- Takes 1.2 A at 20 V from a sprung pin of a docking station into a robot, several times a day for years.
- It lies on a flat seat in the plastic rear wall. The seat is 17 wide and 13 high. As the wall is round, it lies 0.7 mm deep at one side and 3.2 mm at the other.
- Behind the seat the wall is 2 mm thick. Two slots pass through it, 8.2 wide and 1.4 high, with their outer edges 6.2 mm above and below the seat's middle.
- Inside there are 5 mm of free depth; a lead is soldered on there.
- The robot docks a little askew, so the pin lands anywhere on the middle of the seat.
- Mop water may splash it.
- Two a robot: 100,000 a year.

A plate with its own fastening saves a screw, and at 100,000 a year a progressive die pays. The strip is phosphor bronze, 0.38 mm thick: it conducts, bends without cracking and is nickel plated against splashes.

The contact is 16 mm wide and, over its bends, 12 mm high, which leaves 0.5 mm to each edge of the seat. At its full width the plate is 8.4 mm high. From its top and bottom edges, legs 8 mm wide bend back through the slots with an inside radius of 0.8 mm, so the pin meets no sharp edge there. They reach 4.6 mm back. Once they are through the 2 mm wall they are folded outward, and each foot then covers about 2.3 mm of plastic beyond its slot.

The lead is soldered to a foot. A leg's section is 8 × 0.38 = 3 mm², ample for 1.2 A. The plate is whole, and the die's 2 mm pilot holes are in the carrier strip, which is cut off. A pilot in the middle of the plate would lie just where the pin lands, so the pin could drop into it or bear on its rim, which wears the nickel and makes a poor contact.

CAD program (build123d, mm):

```python
"""Charging contact. A plate on z = 0 with two legs to -z, which are folded outward behind the rear wall."""

import math
from build123d import *

DRAFT = 0.6
CONTACT = dict(x=24.0, wide=16.0, z0=33.0, z1=45.0, thick=0.38, y=163.5)


def outline(*corners):
    """A polygon; a third number rounds that corner."""
    with BuildSketch() as sketch:
        Polygon(*[c[:2] for c in corners], align=None)
        for x, y, r in (c for c in corners if len(c) > 2 and c[2]):
            fillet(sketch.vertices().sort_by_distance((x, y, 0))[0], r)
    return sketch.sketch


def rect(x0, x1, y0, y1, r=0):
    (x0, x1), (y0, y1) = sorted((x0, x1)), sorted((y0, y1))
    with BuildSketch() as sketch:
        with Locations(((x0 + x1) / 2, (y0 + y1) / 2)):
            RectangleRounded(x1 - x0, y1 - y0, r) if r else Rectangle(x1 - x0, y1 - y0)
    return sketch.sketch


def discs(d, *spots):
    with BuildSketch() as sketch:
        with Locations(*[tuple(s) for s in spots or [(0, 0)]]):
            Circle(d / 2)
    return sketch.sketch


def prism(sketch, start, end, draft=DRAFT, on=Plane.XY):
    """A sketch, or several, drawn from one height to another; its sides lean in by the draft on the way."""
    solids, base = [], Plane((0, 0, start), z_dir=(0, 0, 1 if end > start else -1))
    for face in (f for s in (sketch if isinstance(sketch, list) else [sketch]) for f in s.faces()):
        solid = Solid.extrude(Pos(0, 0, start) * face, Vector(0, 0, end - start))
        if draft:
            solid = solid.draft([f for f in solid.faces() if abs(f.normal_at().Z) < 0.5], base, draft)
        solids.append(solid.moved(on.location))
    return solids


def pad(sketch, start, end, draft=DRAFT, on=Plane.XY):
    add(prism(sketch, start, end, draft, on))


def pocket(sketch, mouth, floor, draft=DRAFT, on=Plane.XY):
    add(prism(sketch, mouth, floor, draft, on), mode=Mode.SUBTRACT)


ALONG_X = Plane.YZ  # sketches in (y, z), drawn along +x
CONTACT_LEG, CONTACT_BEND = dict(wide=8.0, long=4.6, wall=2.0, fold=0.4), 0.8  # wall: what the legs pass before they are folded
folded = True

t, half, r, leg = CONTACT["thick"], (CONTACT["z1"] - CONTACT["z0"]) / 2, CONTACT_BEND, CONTACT_LEG
wall, fold = leg["wall"], leg["fold"]
toe = half + fold + leg["long"] - (wall - fold) - math.pi / 2 * (fold + t / 2)
foot = [(half - t, -wall - t, fold + t), (toe, -wall - t), (toe, -wall), (half, -wall, fold)] if folded else [(half - t, -leg["long"]), (half, -leg["long"])]
side = [(half - t, 0, r), *foot, (half, t, r + t)]
with BuildPart() as contact:
    pad(rect(-CONTACT["wide"] / 2, CONTACT["wide"] / 2, -half + r + t + 0.6, half - r - t - 0.6, 1), 0, t, 0)
    pad(outline(*side, *[(-c[0], *c[1:]) for c in side[::-1]]), -leg["wide"] / 2, leg["wide"] / 2, 0, ALONG_X)
    # no hole where the pin lands: the die's pilots are in the carrier strip

result = contact.part
```
